A tray of control electronics, 12 kg complete, slides into a cabinet from the front and rests on a rail at each side. Please design the rail.

Take the wall's inner face, the tray's underside and the middle rivet hole as zero. The wall has 5.1 mm holes at −240, 0 and +240 along its depth, 14 mm below the tray. The tray's edge runs 1.5 mm from the wall, and its floor extends from −286 to +270.

A power drawer passes underneath on its way out. It comes within 8 mm of the tray's underside. In the first 24 mm below the tray it comes within 9 mm of the wall, and further down nearer still. It must not touch the rail or its fixings. The air is dry and reaches about 50 °C. Quantity: 1,600 a year.

Each rail carries about 60 N, so the drawer passing below matters more than strength. It rules out a box section or gussets.

I use a plain angle, 24 × 24 mm, laser-cut and folded from 2 mm galvanised DX51D. The top leg takes 2 of the 8 mm free under the tray. The upright leg lies flat on the wall, and a 4.8 mm blind rivet bulges about 5 mm beyond it, so some 7 of the 9 mm are used.

The tray overlaps the top leg by 22.5 mm. If all its weight sat on the inner edge, the bend would see 60 × 23 / (520 × 2² / 6) = 4 MPa.

At 520 mm the rail supports nearly the whole tray and runs 20 mm past the end rivets. Its three holes are 4.9 mm, 14 mm below the top. The angle is symmetrical end to end, so one part fits both sides.

The part in OpenSCAD (millimetres):

```openscad
// Carrier rail.

$fn = 96;

SHEET_T = 2;
LIP = 24;  // usual flange
LIP_HOLE = 14;  // its holes from the outer face
RIVET_HOLE = 4.9;
RIVET_Y = [90, 330, 570];
RAIL_END = 20;
eps = 0.01;

function arc(centre, r, from, to, steps = $fn / 4) =
    [for (i = [0 : steps])
        let (a = from + (to - from) * i / steps)
        centre + r * [cos(a), sin(a)]];

// Two square flanges of sheet, with the outer corner of the bend at the origin.
module angle_profile(t, high) {
    inner = t;
    outer = inner + t;
    centre = [-outer, -outer];
    polygon(concat(
        [[-high, 0]],
        arc(centre, outer, 90, 0),
        [[0, -high], [-t, -high]],
        arc(centre, inner, 0, 90),
        [[-high, -t]]
    ));
}

module rail_angle(overhang) {
    middle = RIVET_Y[1];
    length = 2 * (middle - RIVET_Y[0] + overhang);
    difference() {
        rotate([90, 0, 0])
            linear_extrude(height = length, center = true)
                angle_profile(SHEET_T, LIP);
        for (y = RIVET_Y)
            translate([-SHEET_T - eps, y - middle, -LIP_HOLE])
                rotate([0, 90, 0])
                    cylinder(d = RIVET_HOLE, h = SHEET_T + 2 * eps);
    }
}

rail_angle(RAIL_END);
```
